- The wiping blade that leaves the floor dry behind a cleaning robot.
- Clamped to the outer face of a steel wall of 823 mm radius, spanning ±36.8°. The wall's lower edge is 22 mm above the floor, and a roof plate closes it at 58 mm.
- Seven M4 screws, 11.1° apart and symmetric about the middle, 40 mm above the floor. A steel band outside spreads their pull.
- The squeegee settles 3 mm after first touching the floor, so the edge must lay over by that much.
- Moves at up to 1.2 m/s over wet concrete, joints and grit.
- Wears out; hire staff replace it. Fitted once per machine: 300 a year, plus spares.

The edge must lay over by 3 mm and still press evenly, so this is a plain strip of natural rubber, 4 mm thick, with 22 mm free below the wall. Its lower edge is straight and uncut, because any notch would leave a wet line.

It is cut flat from sheet, 1,060 x 57 mm, and takes its curve from the wall when the screws go in. That needs no mould, and spares pack flat. The top stops 1 mm below the roof, so the strip cannot jam there and buckle.

Seven 4.5 mm holes sit 40 mm above the wiping edge, about 160 mm apart along the strip. They are symmetric about the middle, so a worn blade can be turned front to back to use its second corner.

CAD program (CadQuery, mm):

```python
"""Rear blade."""

import math
import cadquery as cq

CLEARANCE = {3: 3.4, 4: 4.5, 5: 5.5, 6: 6.6, 8: 9, 10: 11}
REAR_BLADE = (355, 827, 36.8)  # x at the middle, radius, half angle
BLADE_T = 4
BEAM_Z = (22, 58)
BLADE_SCREWS = 7
BLADE_SCREW = 4


def on_blade(blade, radius, angle):
    a = math.radians(angle)
    return (blade[0] - blade[1] + radius * math.cos(a), radius * math.sin(a))


def screw_angles(blade):
    return [(blade[2] - 3.5) * (2 * k / (BLADE_SCREWS - 1) - 1) for k in range(BLADE_SCREWS)]


blade = REAR_BLADE
r, t = blade[1] - BLADE_T, BLADE_T
low, high = 0, BEAM_Z[1] - 1

strip = (
    cq.Workplane("XY", origin=(0, 0, low))
    .moveTo(*on_blade(blade, r, -blade[2]))
    .threePointArc(on_blade(blade, r, 0), on_blade(blade, r, blade[2]))
    .lineTo(*on_blade(blade, r + t, blade[2]))
    .threePointArc(on_blade(blade, r + t, 0), on_blade(blade, r + t, -blade[2]))
    .close()
    .extrude(high - low)
)

for angle in screw_angles(blade):
    way = (math.cos(math.radians(angle)), math.sin(math.radians(angle)), 0)
    plane = cq.Plane(origin=(*on_blade(blade, r - 1, angle), sum(BEAM_Z) / 2), xDir=(0, 0, 1), normal=way)
    strip = strip.cut(cq.Workplane(plane).circle(CLEARANCE[BLADE_SCREW] / 2).extrude(t + 2))

result = strip
```
